A small indoor robot drives each of its two plastic wheels from a hexagon shaft 12.7 mm across flats, and this part joins wheel to shaft with up to 5.2 N m of torque and 280 N of radial shock. Taking the outer face of the wheel's centre as datum, the wheel has a bore 28.55 mm across and 6.35 mm deep, and six plain holes on a 47.6 mm circle, three of them used by 5 mm screws; a spacer 18.5 mm across pushes from inside at 6 mm depth, and a 32.5 mm shaft collar bears from outside at 4.5 mm height. Two are needed a year.

The radial shock should go into the wheel's bore and not into the screws. A 28.5 mm pilot therefore reaches 6 mm into the 28.55 mm bore, and its end meets the spacer. On the outer side the same diameter stands 1.5 mm above a 3 mm flange and meets the collar.

Torque loads each screw with 5,200/(3 x 23.8) = 73 N. The screws also hold the flange against the wheel, so that it does not tilt on the short pilot.

A plain 52 mm disc would be broken through by the 5.5 mm screw holes. Six 9.6 mm lobes leave 2 mm of metal round them, with 3.5 mm blends into the disc. All six holes are drilled, so any three alternate ones can be used.

The hexagon is broached 12.75 mm across flats through the full 10.5 mm length, which gives a sliding fit on the shaft.

I choose 6061-T6 aluminium. It is turned first, then the outline is milled and the bore broached.

The part in CadQuery (millimetres):

```python
"""Hub."""

import math

import cadquery as cq

CLEAR = {3: 3.4, 4: 4.5, 5: 5.5}
BOLT_CIRCLE, SPOKES = 47.6, 6
HEX_BORE = 12.75
HUB_DISC, HUB_LOBE, HUB_BLEND, HUB_T, HUB_PILOT, HUB_PILOT_L, HUB_BOSS_L = 52, 9.6, 3.5, 3, 28.5, 6, 1.5
EDGE = 0.5  # lead-in chamfer

lobes = cq.Workplane("XY").polarArray(BOLT_CIRCLE / 2, 0, 360, SPOKES).circle(HUB_LOBE / 2).extrude(HUB_T)
flange = (
    cq.Workplane("XY")
    .circle(HUB_DISC / 2)
    .extrude(HUB_T)
    .union(lobes)
    .edges("|Z")
    .filter(lambda e: abs(math.hypot(e.Center().x, e.Center().y) - HUB_DISC / 2) < 0.01)
    .fillet(HUB_BLEND)
)

pilot = (
    cq.Workplane("XY", origin=(0, 0, -HUB_PILOT_L))
    .circle(HUB_PILOT / 2)
    .extrude(HUB_PILOT_L + HUB_T + HUB_BOSS_L)
    .faces("<Z")
    .edges()
    .chamfer(EDGE)
)

hub = (
    flange.union(pilot)
    .faces(">Z")
    .workplane(origin=(0, 0, 0))
    .polarArray(BOLT_CIRCLE / 2, 0, 360, SPOKES)
    .hole(CLEAR[5])
    .faces(">Z")
    .workplane(origin=(0, 0, 0))
    .polygon(6, HEX_BORE / math.cos(math.pi / 6))
    .cutThruAll()
)

result = hub
```
